Two plastic housings stand side by side and must stay together as one unit while it is handled. Each piece joins them at one height and is pushed in from behind.

Datum: the seam between the housings, and their rear face; depths run forward (mm).
- Side walls: 2 thick each, touching at the seam, with a slot 3 high cut 8.5 deep from the rear.
- Beyond each side wall lies a duct 4.9 wide and 12.5 deep.
- The duct's far wall, 6.9 from the seam, has a window 4 high whose rear edge is at depth 9.8.
- Load: the weight of one housing, under 2 N, when the unit is lifted by the other.
- Nothing may stand behind the rear face.
- No tools for fitting; 40,000 a year.

The walls must be held together, and the piece must hold itself in. I give each job its own pair of fingers on a common back. Two inner prongs, 2.3 mm thick, straddle the touching side walls with 0.2 mm of play a side, so the housings can't part. Two outer legs snap into the windows of the far walls.

The legs are 1.2 mm thick and free for 8 mm up to their barbs. Passing the wall bends them by 0.6 mm: 1.5 × 1.2 × 0.6 / 8² = 1.7%. That is much for a glass-filled grade, so I use unfilled PA6 V0; the load is small.

The whole outline is one flat profile, 2.8 mm thick for the 3 mm slot. It lies in one mould half and needs no slides. The back ends 0.2 mm inside the rear face.

The part in CadQuery (millimetres):

```python
"""Connector. Sits in the slots of two housings: prongs straddle both side walls, legs snap into both ducts' far walls.

x from the seam, y toward the rear with the housings' rear face at y = 22.5 (depth = 22.5 - y), z from the slot's mid-height.
HALF and DUCT_X count from a housing's middle.
"""

import cadquery as cq

HALF = 22.5
WALL = 2
PLAY = 0.2
BACK = 22.5
FLOOR = BACK - WALL
DUCT_X, DUCT_Y = 15.6, 10  # side ducts, open to the rear
BARB = 0.8
LINK_SLOT = 3
LINK_Y = 14
LINK_CATCH, PRONG, LINK_LEG = 12.7, 2.3, 1.2

prong, leg, tip, catch, rear = WALL + PLAY, HALF - DUCT_X - PLAY, DUCT_Y + 0.4, LINK_CATCH - PLAY, BACK - PLAY
connector = (
    cq.Workplane("XY")
    .polyline([(0, LINK_Y), (prong, LINK_Y), (prong, tip + 1), (prong + 0.4, tip), (prong + PRONG, tip), (prong + PRONG, FLOOR),
               (leg - LINK_LEG, FLOOR), (leg - LINK_LEG, tip), (leg - PLAY, tip), (leg + BARB, catch - 0.4),
               (leg + BARB, catch), (leg, catch), (leg, rear), (0, rear)])
    .close()
    .extrude((LINK_SLOT - PLAY) / 2, both=True)
    .mirror("YZ", union=True)
)

result = connector
```
